Front end of a 40 kg servo motor: it hangs the motor on the machine and holds the front bearing. Datum is the machine's face; mm, depths toward the motor. The standard flange is 180 square, with four M12 bolts on a 200 circle at 45° and a 114.3 pilot 3.2 high. The frame starts at 18, bored 166 by 8.5 deep, with M8 threads at (47, 78) and each quarter turn, a 5 mm dowel at (-37, 81) standing out 4, and a 162 x 2.5 O-ring. A steel liner, 106 outside, for a 100 mm bearing lies from 14 to 38.8. A retainer behind it takes four M5 screws from the machine side, on a 128 circle at 0°. Shaft seal: 62 outside, from -1 to 6. Loads: 2,200 N radial, 770 N axial, 119 N m; 93 °C. 2,000 a year.

The bearing needs a steel seat that stays true to the frame and the machine. I cast A356 in a steel die round the knurled liner, so that the liner can't creep, and turn the critical faces afterwards. Liner bore and spigot are cut in one clamping, pilot and seal bore in the next.

The spigot is 165.92 mm by 8 mm, with the O-ring's groove in it. A shoulder of 89 mm bore backs the bearing's outer ring. Hub and spigot are joined by a web about 7.5 mm thick and eight 5 mm ribs, which carry the radial load outward without a solid block. Four pockets lighten the pilot. Cast walls have at least 2° of draft, and the die parts at the rear face.

The mounting face is relieved by 0.5 mm inside a 152 mm ring, so it bears near the M12 bolts and can't rock on its middle. The M8 heads sit in counterbores 11 mm deep, below the face. Two M6 threads jack the flange off the frame.

The model, in FreeCAD:

```python
"""Flange. Z = 0 is the machine's face and the motor lies toward -Z, so the brief's depths are negative here."""

import math
import FreeCAD as App
import Part
from FreeCAD import Vector

SIDE = 180
FLANGE_T = 18
CORNER_R = 29
PILOT_D, PILOT_H = 114.3, 3.2
MOUNT_PCD, MOUNT_D = 200, 13.5
SPOT_D, SPOT_H = 26, 1  # DIN 974-1 seat for an M12 washer
RELIEF_D, RELIEF_H = 152, 0.5  # the face bears outside this ring only
FLANGE_WEB_Z = -8
FLANGE_HUB_D = 118
POCKETS, POCKET_R, POCKET_Z, RISER_PAD_W = 4, (36, 52), -2, 32  # lighten the pilot; the risers stand on the pads between them
RIBS, RIB_T = 8, 5
CAST_STOCK, CAST_DRAFT, CAST_FILLET = 1.5, 2, 1.8
LEAD_IN = 0.5
SPIGOT_D, SPIGOT_L, SPIGOT_ID, SPIGOT_PLAY = 166, 8, 154, 0.08
RING_D = 162
RING_GROOVE_W = 3.2
RING_GROOVE_AT = 2.4
BOLT_AT = (47, 78)
BOLT_SINK_D, BOLT_SINK_H = 14, 11
DOWEL_AT = (-37, 81)
DOWEL_D = 5
DOWEL_OUT = 4
JACK_D = 6  # two threads, to jack the flange off the frame
FRONT_BEARING, FRONT_BEARING_Z = (45, 100, 25), -39  # 6309; its rear face
FRONT_STOP_Z = FRONT_BEARING_Z + FRONT_BEARING[2]
FRONT_SHOULDER_D = 89
SLEEVE_T, SLEEVE_STOCK = 3, 1  # the knurled steel liner is cast into the hub, and bored in one clamping with the spigot
SEAT_PLAY = 0.02  # G6: the outer rings slide in
HUB_FACE_Z = FRONT_BEARING_Z + 0.2  # the outer ring stands proud, so the retainer presses it with 3 kN before it seats
SEAL, SEAL_Z, SEAL_STOP_D = (40, 62, 7), 1, 56  # goes in from the front; its sprung lip faces the machine's oil
RETAINER_PCD = 128
RETAINER_EAR_D = 16
RETAINER_SINK_D, RETAINER_SINK_H = 10, 10
JOURNAL_Z = -8
CLEARANCE = {2: 2.2, 3: 3.4, 4: 4.5, 5: 5.5, 8: 9}


def polar(r, degrees):
    return r * math.cos(math.radians(degrees)), r * math.sin(math.radians(degrees))


def circle_of(r, count, start=0):
    return [polar(r, start + 360 * k / count) for k in range(count)]


BOLTS = [BOLT_AT, (-BOLT_AT[1], BOLT_AT[0]), (-BOLT_AT[0], -BOLT_AT[1]), (BOLT_AT[1], -BOLT_AT[0])]
JACKS = [(-BOLT_AT[0], BOLT_AT[1]), (BOLT_AT[0], -BOLT_AT[1])]
MOUNTS = circle_of(MOUNT_PCD / 2, 4, 45)
RETAINER_SCREWS = circle_of(RETAINER_PCD / 2, 4)


def rounds(d, z0, z1, at=((0, 0),)):
    """Cylinders or holes along Z, from z0 to z1."""
    return [Part.makeCylinder(d / 2, abs(z1 - z0), Vector(x, y, min(z0, z1))) for x, y in at]


def drafted(d, z0, z1, at=((0, 0),), draft=CAST_DRAFT):
    """Cast bosses or cored holes along Z, d across at z0 and narrowing toward z1."""
    small = d / 2 - abs(z1 - z0) * math.tan(math.radians(draft))
    low, high = (d / 2, small) if z1 > z0 else (small, d / 2)
    return [Part.makeCone(low, high, abs(z1 - z0), Vector(x, y, min(z0, z1))) for x, y in at]


def drafted_prism(outline, z0, z1, draft=CAST_DRAFT):
    """A solid with the full outline at z0, narrowing toward z1."""
    inset = abs(z1 - z0) * math.tan(math.radians(draft))
    return Part.makeLoft([outline(0, z0), outline(inset, z1)], True, True)


def around(shape, count):
    """Copies of a shape, evenly spaced about Z."""
    return [shape.rotated(Vector(0, 0, 0), Vector(0, 0, 1), 360 * k / count) for k in range(count)]


def arc(x, y, r, start, end, z):
    points = [polar(r, a) for a in (start, (start + end) / 2, end)]
    return Part.Arc(*[Vector(x + dx, y + dy, z) for dx, dy in points]).toShape()


def half_section(points):
    """The section of a round piece from (diameter, z) corners, to be revolved about Z."""
    corners = [Vector(d / 2, 0, z) for d, z in points]
    return Part.Face(Part.makePolygon(corners + corners[:1]))


def turned(points):
    return half_section(points).revolve(Vector(0, 0, 0), Vector(0, 0, 1), 360)


def inside_corners(part):
    """The edges at which two faces meet in a hollow corner."""
    corners = []
    for edge in part.Edges:
        faces = part.ancestorsOfType(edge, Part.Face)
        if len(faces) != 2:
            continue
        middle = edge.valueAt(sum(edge.ParameterRange) / 2)
        n = [face.normalAt(*face.Surface.parameter(middle)) for face in faces]
        if math.degrees(n[0].getAngle(n[1])) > 10 and part.isInside(middle + (n[0] - n[1]) * 0.05, 1e-6, False):
            corners.append(edge)
    return corners


def spigot_profile(face, way, d=SPIGOT_D, length=SPIGOT_L):
    """A spigot's outside from its end back to the face that it stands on."""
    end = face + way * length
    return [(d - SPIGOT_PLAY - 2 * LEAD_IN, end), (d - SPIGOT_PLAY, end - way * LEAD_IN), (d - SPIGOT_PLAY, face)]


def ring_groove(face, way, root=RING_D, at=RING_GROOVE_AT, width=RING_GROOVE_W):
    near, far = face + way * at, face + way * (at + width)
    return turned([(root, near), (root + 6, near), (root + 6, far), (root, far)])


def flange_outline(inset, z):
    c = SIDE / 2 - CORNER_R
    centres = [(c, c), (-c, c), (-c, -c), (c, -c)]
    arcs = [arc(x, y, CORNER_R - inset, 90 * k, 90 * k + 90, z) for k, (x, y) in enumerate(centres)]
    edges = []
    for this, following in zip(arcs, arcs[1:] + arcs[:1]):
        edges += [this, Part.makeLine(this.Vertexes[-1].Point, following.Vertexes[0].Point)]
    return Part.Wire(edges)


def rib_outline(inset, z):
    middle = (FLANGE_HUB_D + SPIGOT_ID) / 4
    x = (SPIGOT_ID - FLANGE_HUB_D) / 4 + 2 - inset
    y = RIB_T / 2 - inset
    corners = [Vector(middle - x, -y, z), Vector(middle + x, -y, z), Vector(middle + x, y, z), Vector(middle - x, y, z)]
    return Part.makePolygon(corners + corners[:1])


def pocket_outline(inset, z):
    """The pocket between the pads on +X and +Y, with its corners rounded."""
    corner_r = 3
    inner, outer = POCKET_R
    wall, side = RISER_PAD_W / 2 + inset, RISER_PAD_W / 2 + corner_r
    near = math.sqrt((inner + corner_r) ** 2 - side ** 2)
    far = math.sqrt((outer - corner_r) ** 2 - side ** 2)
    a_near, a_far = math.degrees(math.atan2(side, near)), math.degrees(math.atan2(side, far))
    r = corner_r - inset
    return Part.Wire([
        Part.makeLine(Vector(near, wall, z), Vector(far, wall, z)),
        arc(far, side, r, -90, a_far, z),
        arc(0, 0, outer - inset, a_far, 90 - a_far, z),
        arc(side, far, r, 90 - a_far, 180, z),
        Part.makeLine(Vector(wall, far, z), Vector(wall, near, z)),
        arc(side, near, r, 180, 270 - a_near, z),
        arc(0, 0, inner + inset, 90 - a_near, a_near, z),
        arc(near, side, r, 180 + a_near, 270, z),
    ])


FRONT_SLEEVE = (FRONT_BEARING[1] + 2 * SLEEVE_T, FRONT_BEARING[1] + SEAT_PLAY, FRONT_STOP_Z - HUB_FACE_Z)
FRONT_ROUGH_D = FRONT_BEARING[1] - 2 * SLEEVE_STOCK


def flange_casting():
    """The flange as it leaves the die, with its liner in it and stock on all that is turned. The die parts at the rear face."""
    parting, hub_end = -FLANGE_T - CAST_STOCK, HUB_FACE_Z - CAST_STOCK
    casting = drafted_prism(flange_outline, parting, CAST_STOCK)
    casting = casting.fuse(drafted(PILOT_D + 2 * CAST_STOCK, CAST_STOCK, PILOT_H + CAST_STOCK))
    casting = casting.fuse(drafted(SPIGOT_D + 2 * CAST_STOCK, parting, parting - SPIGOT_L))
    casting = casting.cut(drafted(SPIGOT_ID, parting - SPIGOT_L, FLANGE_WEB_Z))
    casting = casting.fuse(drafted(FLANGE_HUB_D + 2, FLANGE_WEB_Z, hub_end))
    casting = casting.fuse(drafted(RETAINER_EAR_D + 2, FLANGE_WEB_Z, hub_end, RETAINER_SCREWS)).removeSplitter()
    casting = casting.fuse(around(drafted_prism(rib_outline, FLANGE_WEB_Z, parting), RIBS)).removeSplitter()
    casting = casting.cut(drafted(FRONT_SHOULDER_D - 2 * CAST_STOCK, FRONT_STOP_Z - CAST_STOCK, JOURNAL_Z - CAST_STOCK))
    casting = casting.cut(rounds(FRONT_ROUGH_D, hub_end, FRONT_STOP_Z - CAST_STOCK))
    casting = casting.cut(drafted(SEAL_STOP_D - 2 * CAST_STOCK, JOURNAL_Z - CAST_STOCK, PILOT_H + CAST_STOCK))
    pocket = drafted_prism(pocket_outline, PILOT_H + CAST_STOCK, POCKET_Z, 2 * CAST_DRAFT)
    casting = casting.cut(around(pocket, POCKETS))
    return casting.makeFillet(CAST_FILLET, inside_corners(casting))


FLANGE_BORE = [(FRONT_SLEEVE[0], FRONT_STOP_Z), (FRONT_SHOULDER_D, FRONT_STOP_Z), (FRONT_SHOULDER_D, JOURNAL_Z), (SEAL_STOP_D, JOURNAL_Z)]
SEAL_BORE = [(SEAL[1] + 2 * LEAD_IN, PILOT_H), (SEAL[1], PILOT_H - 1.5), (SEAL[1], SEAL_Z - SEAL[2]), (SEAL_STOP_D, SEAL_Z - SEAL[2])]
FLANGE_FACE = [(PILOT_D - 2 * LEAD_IN, PILOT_H), (PILOT_D, PILOT_H - LEAD_IN), (PILOT_D, -RELIEF_H), (RELIEF_D - 22, -RELIEF_H), (RELIEF_D, 0)]
SWING = 240  # clears the flange's corners

flange, spigot_end = flange_casting(), -FLANGE_T - SPIGOT_L
flange = flange.cut(turned([(0, 10), (0, PILOT_H), *FLANGE_FACE, (SWING, 0), (SWING, 10)]))
flange = flange.cut(turned([(0, -50), (0, HUB_FACE_Z), (SPIGOT_ID - 4, HUB_FACE_Z), (SPIGOT_ID - 4, spigot_end),
                            *spigot_profile(-FLANGE_T, -1), (SWING, -FLANGE_T), (SWING, -50)]))
flange = flange.cut(turned([(0, HUB_FACE_Z), (FRONT_SLEEVE[0], HUB_FACE_Z), *FLANGE_BORE, *SEAL_BORE[::-1], (0, PILOT_H)]))
flange = flange.cut(ring_groove(-FLANGE_T, -1))
flange = flange.cut(rounds(MOUNT_D, 0, -FLANGE_T, MOUNTS))
flange = flange.cut(rounds(SPOT_D, -FLANGE_T, SPOT_H - FLANGE_T, MOUNTS))
flange = flange.cut(rounds(CLEARANCE[8], 0, -FLANGE_T, BOLTS))
flange = flange.cut(rounds(BOLT_SINK_D, 0, -BOLT_SINK_H, BOLTS))
flange = flange.cut(rounds(CLEARANCE[5], 0, HUB_FACE_Z, RETAINER_SCREWS))
flange = flange.cut(rounds(RETAINER_SINK_D, 0, -RETAINER_SINK_H, RETAINER_SCREWS))
flange = flange.cut(rounds(DOWEL_D + 0.1, -FLANGE_T, DOWEL_OUT + 1 - FLANGE_T, [DOWEL_AT]))
flange = flange.cut(rounds(JACK_D, 0, -FLANGE_T, JACKS))

result = flange
Part.show(result)
```
